- Trailing arm for a robot's right drive wheel. Datum: pivot axis and the arm's inner face; x rearward, y outward, z up.
- Pivot: a 26 mm steel tube, welded in at the datum.
- Wheel axis: x 150, z 30; it moves 10 mm up and down.
- Inboard: gearhead with a 25 mm boss and four M4 on a 32 circle.
- Outboard: bearing housing with four M5 on a 60 circle, a 4 mm round pin at x 180 and a diamond pin with a 3 mm shank at x 120. Gearhead and housing must align within 0.1.
- Spring: 22 mm outside, 81 N, round a 10 mm upright pin at x 206, y 25. Its lower end is at z 20.7.
- Rubber stops: a buffer meets the bearing housing when the wheel has risen 10; a ring round the spring's pin, its top at z 2, meets the spring seat when the wheel has dropped 10.
- Hard stop: flat steel at z 100, met when the wheel has risen 14.
- Load: 136 N at the middle of the tyre, y 65. The tyre is 150 x 40, so its inner face is at y 45.
- Wet floors; 300 a year.

One 5 mm S235 blank, laser-cut and bent, carries motor, housing and spring. The tyre's offset twists it with 136 x 62.5 = 8.5 N m, which is about 30 MPa of shear on a 38 x 5 section.

Alignment decides the holes. The gearhead's boss centres in a reamed 25.03 mm pilot with a 25.8 mm lead-in, and the two pin holes are reamed in the same jig. The screw holes have clearance and only clamp. The arm is painted against the wet, with the reamed holes masked: a coat of 0.06 would fill the pilot's 0.03 of play.

The spring seat is a tab 28 mm wide, bent outward from the blank so that it needs no weld. The edge beside it is cut 7.5 mm below the start of the bend, so that the bend doesn't tear. Its 15 mm hole is centred at x 207 and leaves the pin room as the arm tilts.

Above the axle a heel rises to z 85.5, narrowing to 16 mm. Once the arm has swung up, its corner meets the stop at 14 mm of wheel travel.

The part in CadQuery (millimetres):

```python
"""Right swing arm."""

import math
import cadquery as cq

CLEAR = {3: 3.4, 4: 4.5, 5: 5.5, 6: 6.6, 8: 9}  # clearance holes
CASTOR_H = 100
PAD_T = 12
FLOOR_Z, FLOOR_T = CASTOR_H + PAD_T, 3
FLOOR_TOP = FLOOR_Z + FLOOR_T
RAIL = 30
RAIL_TOP = FLOOR_TOP + RAIL
PLATE_T = 5
WHEEL_D = 150
AXLE_Z = WHEEL_D / 2
ARM_L, ARM_RISE, TRAVEL = 150, 30, 10  # pivot to axle, along and up; the wheel's way up and down
PIVOT_Z = AXLE_Z - ARM_RISE
MOTOR_BOSS = 25
MOTOR_PCD = 32
PILOT_D, PILOT_MOUTH = MOTOR_BOSS + 0.03, MOTOR_BOSS + 0.8  # 25 F7 for the gearhead's boss, reamed in one jig with the pin holes for the bell (the bearing housing), and its lead-in
ARM_R, ARM_EYE_R, SEAT_W, SEAT_REACH = 38, 19, 28, 40
HEEL_W, HEEL_TRAVEL = 16, 14  # the heel's width at its top, and the wheel's rise when it meets the hard stop, after the buffer has given 4
SPRING_U, SPRING_OUT = 206, 25  # from the pivot, and out from the gearhead's face
SEAT_U = SPRING_U + 1  # the seat's hole, which swings forward round the guide pin as it rises
SPRING_HOLE = 15
HARD_WASHER = (23, 8.4, 4)  # DIN 6340, over the guide pin's shoulder and over the buffer
HARD_WASHER_Z = RAIL_TOP - HARD_WASHER[2]
GUIDE_PIN_L = 100
PIVOT_TUBE_D = 26
BELL_PCD = 60
CORNERS = (45, 135, 225, 315)
DOWEL_ANGLES = (0, 180)
DOWEL_D = 4
DIAMOND_SEAT = 3
RING_T = 4  # rubber ring on the guide pin, which the seat meets at the end of its drop
RING_Z = HARD_WASHER_Z - GUIDE_PIN_L + 2
SEAT_RISE = round(RING_Z + RING_T + TRAVEL * SPRING_U / ARM_L + PLATE_T / 2 - PIVOT_Z, 1)  # middle of the spring's seat, over the pivot


def circle(d, angles, x=0, y=0):
    return [(x + d / 2 * math.cos(math.radians(a)), y + d / 2 * math.sin(math.radians(a))) for a in angles]


def swing_arm_holes():
    """Motor screws, bell screws, and dowel and diamond pin, as (x, z) from the pivot."""
    return [circle(pcd, angles, ARM_L, ARM_RISE) for pcd, angles in ((MOTOR_PCD, CORNERS), (BELL_PCD, CORNERS), (BELL_PCD, DOWEL_ANGLES))]


def make_right_swing_arm():
    t, near, far = PLATE_T, SEAT_U - SEAT_W / 2, SEAT_U + SEAT_W / 2
    bend, relief = SEAT_RISE - 2 * t, SEAT_RISE - 3 * t
    reach, slope = math.hypot(ARM_L, ARM_RISE), math.atan2(ARM_RISE, ARM_L)
    rise = math.asin((ARM_RISE + HEEL_TRAVEL) / reach) - slope
    heel = round((RAIL_TOP - PIVOT_Z - (ARM_L + HEEL_W / 2) * math.sin(rise)) / math.cos(rise), 1)
    tangent = [90 + math.degrees(slope + math.asin((ARM_R - ARM_EYE_R) / reach))]
    axle_tangent = circle(2 * ARM_R, tangent, ARM_L, ARM_RISE)[0]
    eye_tangent = circle(2 * ARM_EYE_R, tangent)[0]
    relief_end = ARM_L + math.sqrt(ARM_R**2 - (ARM_RISE - relief) ** 2)

    arm = (
        cq.Workplane("XZ")
        .moveTo(0, -ARM_EYE_R)
        .lineTo(far, -ARM_EYE_R)
        .lineTo(far, bend)
        .lineTo(near, bend)
        .lineTo(near, relief)
        .lineTo(relief_end, relief)
        .threePointArc((ARM_L + ARM_R, ARM_RISE), axle_tangent)
        .lineTo(*eye_tangent)
        .threePointArc((-ARM_EYE_R, 0), (0, -ARM_EYE_R))
        .close()
        .extrude(-t)
    )
    heel_plate = (
        cq.Workplane("XZ")
        .polyline([
            (ARM_L - ARM_R / 2, ARM_RISE),
            (ARM_L + ARM_R / 2, ARM_RISE),
            (ARM_L + HEEL_W / 2, heel),
            (ARM_L - HEEL_W / 2, heel),
        ])
        .close()
        .extrude(-t)
    )

    # spring seat
    top = SEAT_RISE + t / 2
    seat = (
        cq.Workplane("YZ", origin=(near, 0, 0))
        .moveTo(0, bend)
        .lineTo(0, top - 2 * t)
        .radiusArc((2 * t, top), 2 * t)
        .lineTo(SEAT_REACH, top)
        .lineTo(SEAT_REACH, top - t)
        .lineTo(2 * t, top - t)
        .radiusArc((t, top - 2 * t), -t)
        .lineTo(t, bend)
        .close()
        .extrude(SEAT_W)
    )
    spring_hole = (
        cq.Workplane("XY", origin=(SEAT_U, SPRING_OUT, SEAT_RISE - t))
        .circle(SPRING_HOLE / 2)
        .extrude(2 * t)
    )
    arm = arm.union(heel_plate).union(seat).cut(spring_hole)

    motor, bell, (dowel, diamond) = swing_arm_holes()
    sizes = (CLEAR[4], CLEAR[5], DOWEL_D, DIAMOND_SEAT, PIVOT_TUBE_D + 0.2)
    for d, places in zip(sizes, (motor, bell, [dowel], [diamond], [(0, 0)])):
        arm = arm.cut(cq.Workplane("XZ").pushPoints(places).circle(d / 2).extrude(-t))
    return (
        arm.copyWorkplane(cq.Workplane("XZ"))
        .pushPoints([(ARM_L, ARM_RISE)])
        .cskHole(PILOT_D, PILOT_MOUTH, 90)
    )


result = make_right_swing_arm()
```
